This is the plug-in end of a drone arm whose rotor turns clockwise. Three per aircraft, 300 a year. X runs outward from the socket's mouth.

- Socket: 36 mm bore, free for 55.5 mm down to the mating connector's flange. Two 3 mm key tips at x -47 reach in to a radius of 16.4, one on top and one 165° round. Arms of the other hand have theirs at 205° and must not fit.
- Nut: M45 x 1.5, with a 35.6 mm shoulder bore. It slides over the arm and pulls the spigot home.
- Arm: 35 x 1 tube, bonded on, with an M3 lock screw on top at x 31.
- Electrical plug, flush with the inner end: 32.3 mm across for 13, then 29.9 to 21 long. An M3 set screw holds it, 17 from its mouth.
- Foam bung at the outer end: 29.5 across, 5 thick.

The rotor lifts 87 N at x 470. Rain must stay out, and the arm is plugged in daily.

The lift bends the joint by 87 x 470 = 41 N m. A spigot turned from 6061 carries that easily: the weakest ring, the tail beside the flange, sees about 30 MPa.

The shaft is 35.95 mm across and engages 55 mm. A 42.5 mm flange, 3 mm thick, passes the nut's thread and gives it something to pull. Behind it a 32.8 mm tail, 38 mm long, leaves 0.1 mm for glue in the arm.

The top slot is 3.1 mm wide and alone sets the arm's angle. The one at 165° is 5 mm wide, so the two keys never fight. Both mouths are flared.

The bore steps from 32.4 to 30 mm, and the plug bears on that step. It narrows to 26 mm at the lock screw, leaving 3.4 mm of wall for thread, and opens to 28 mm for the bung. A groove near the mouth takes a 1.5 mm O-ring with about 23% squeeze.

The part in CadQuery (millimetres):

```python
"""Spigot CW."""

import cadquery as cq

BOND = 0.2
ARM_D, ARM_WALL = 35, 1
JOINT_AT, SPIGOT_D, SPIGOT_PLAY, SPIGOT_L = 330, 36, 0.05, 55
KEY_SLOT_W = 3.1
KEY_SLOT_L = 12
LOCK_AT = 361
CODE_SLOT_W, SLOT_FLARE_L, SLOT_FLARE = 5, 2, 1.2
CODE_CW = 165
FLANGE_D, FLANGE_T, TAIL_L, TAIL_BORE, SHROUD_BORE, PLUG_BORE, PLUG_BORE_L = 42.5, 3, 38, 26, 32.4, 30, 44
TAIL_HOLLOW_D, TAIL_HOLLOW_L = 29, 35
TAIL_D = ARM_D - 2 * ARM_WALL - BOND
SEAL_AT = -6
SEAL_W = 2
SEAL_D = 33.7
SHROUD_L = 13
PLUG_SCREW_AT = 17
BUNG_T = 5
NECK_BORE = 28

roll = CODE_CW

shaft, tail, end, step = (SPIGOT_D - SPIGOT_PLAY) / 2, TAIL_D / 2, FLANGE_T + TAIL_L, PLUG_BORE_L - SPIGOT_L
spigot = (
    cq.Workplane("XY")
    .polyline([
        (-SPIGOT_L, SHROUD_BORE / 2), (-SPIGOT_L, shaft - 0.6), (1.5 - SPIGOT_L, shaft), (SEAL_AT - SEAL_W / 2, shaft), (SEAL_AT - SEAL_W / 2, SEAL_D / 2),
        (SEAL_AT + SEAL_W / 2, SEAL_D / 2), (SEAL_AT + SEAL_W / 2, shaft), (0, shaft), (0, FLANGE_D / 2), (FLANGE_T, FLANGE_D / 2), (FLANGE_T, tail),
        (end - 0.5, tail), (end, tail - 0.5), (end, NECK_BORE / 2), (end - BUNG_T, NECK_BORE / 2), (end - BUNG_T, TAIL_BORE / 2),
        (step + TAIL_HOLLOW_L + 2, TAIL_BORE / 2), (step + TAIL_HOLLOW_L, TAIL_HOLLOW_D / 2), (step + 1, TAIL_HOLLOW_D / 2), (step, PLUG_BORE / 2),
        (SHROUD_L - SPIGOT_L, PLUG_BORE / 2), (SHROUD_L - SPIGOT_L, SHROUD_BORE / 2)])
    .close()
    .revolve(360, (0, 0, 0), (1, 0, 0))
)

for turn, width in ((0, KEY_SLOT_W), (roll, CODE_SLOT_W)):
    plane = cq.Workplane("XY", origin=(-SPIGOT_L, 0, 0)).transformed(rotate=(turn, 0, 0)).plane
    slot = cq.Workplane(plane).slot2D(2 * KEY_SLOT_L, width).extrude(SPIGOT_D)
    flare = (
        cq.Workplane(plane)
        .polyline([(0, width / 2 + SLOT_FLARE), (0, -width / 2 - SLOT_FLARE), (SLOT_FLARE_L, -width / 2), (SLOT_FLARE_L, width / 2)])
        .close()
        .extrude(SPIGOT_D)
    )
    spigot = spigot.cut(slot).cut(flare)

screws = (
    cq.Workplane("XY")
    .pushPoints([(LOCK_AT - JOINT_AT, 0), (PLUG_SCREW_AT - SPIGOT_L, 0)])
    .circle(3 / 2)
    .extrude(SPIGOT_D)
)

result = spigot.cut(screws)
```
